All of a robot's leads end at a box on its rear. I need the body of that box, between a flange at the front and a lid at the back.

Datum is the box's axis. The lid carries sockets whose nuts lie inside: 55 mm across flats at (-18, 0), 30 at (33, 18), and two of 17 at (20, -25) and (41, -25). They reach 19 mm in at most. Round them, inside the mouth, goes a frame 10 mm wide for the lid's screws. The flange is 114 mm high, 5 mm thick and of aluminium.

Behind the lid each lead lies in a full turn, so that the lid can be held off. The thickest is 11 mm and bends on a 38.5 mm radius.

Splashed water and dust must stay out. 150 a year, and welding hours are short.

The nuts settle the section. Over their corners they reach 51 mm to the side and 35 mm up, so they need 102 x 71 mm about the axis. The 10 mm frame makes that 122 x 91, and two 3 mm walls 128 x 97. I take tube of 130 x 100 x 3 mm. On the 114 mm flange it leaves 7 mm above and below for the weld.

The turn of cable settles the length: 2 x 38.5 + 11 = 88 mm, plus 19 for the sockets. At 130 mm there are 23 mm left for the straight runs at both ends.

Sawn from 6061-T6 tube, the body has four closed corners and no seam of its own. Folded sheet would need a long weld that has to be tight. The cut ends are plain: one is welded to the flange, the other is the lid's seat.

The model, in FreeCAD:

```python
"""Terminal box."""

import FreeCAD as App
import Part
from FreeCAD import Vector

TERMINAL_BOX = (130, 100, 3, 130)  # width, height, wall, length


def pad(width, height, radius, length):
    box = Part.makeBox(width, height, length, Vector(-width / 2, -height / 2, 0))
    corners = [e for e in box.Edges if e.BoundBox.ZLength > length / 2]
    return box.makeFillet(radius, corners)


def tube(width, height, wall, length):
    outer = pad(width, height, 2 * wall, length)
    inner = pad(width - 2 * wall, height - 2 * wall, wall, length)
    return outer.cut(inner)


result = tube(*TERMINAL_BOX)
Part.show(result)
```
